A long pinion is clamped onto a servo motor's shaft by one screw deep in its bore. The screw's head is far smaller than the step it has to press on, and this washer bridges the two.

- Pinion: bore 42 mm above the step, 32 mm below it.
- Screw: M12 × 35, class 12.9, head 18 mm across, tightened to 67 kN.
- The shaft's end lies 2 mm below the step. Its M12 thread is 30 mm deep.
- The preload must last through reversing torque and must not settle.
- Greasy surroundings; 2,000 a year.

The preload enters under an 18 mm head and leaves on a ring between 32 and 41.5 mm, so the washer bends like a small thick plate. Thickness is what matters, since bending stress falls with its square.

At 12 mm the stress is an estimated 510 MPa. At 8 mm it would be 2.25 times that, about 1,150 MPa, and the washer would dish and lose preload. Going thicker costs thread: with 12 mm of washer and the 2 mm gap, 35 − 14 = 21 mm of screw still engages, or 1.75 diameters.

Under the head the pressure is 67,000 N on 111 mm², about 600 MPa. Soft steel would creep there, so the washer is turned from 42CrMo4 bar, then hardened and tempered.

The outside is 41.5 mm, which drops freely into the 42 mm bore. The hole is 13.5 mm.

CAD program (FreeCAD, mm):

```python
"""Main washer."""

import FreeCAD as App
import Part
from FreeCAD import Vector

CLEAR = {3: 3.4, 4: 4.5, 5: 5.5, 6: 6.6, 8: 9, 10: 11, 12: 13.5, 16: 17.5, 20: 24}

d, length = 41.5, 12
lead = 0.5

# a chamfer on each outer corner
outside = Part.makeCylinder(d / 2, length)
rims = [e for e in outside.Edges if isinstance(e.Curve, Part.Circle)]
outside = outside.makeChamfer(lead, rims)

inside = Part.makeCylinder(CLEAR[12] / 2, length + 2, Vector(0, 0, -1))

result = outside.cut(inside)
Part.show(result)
```
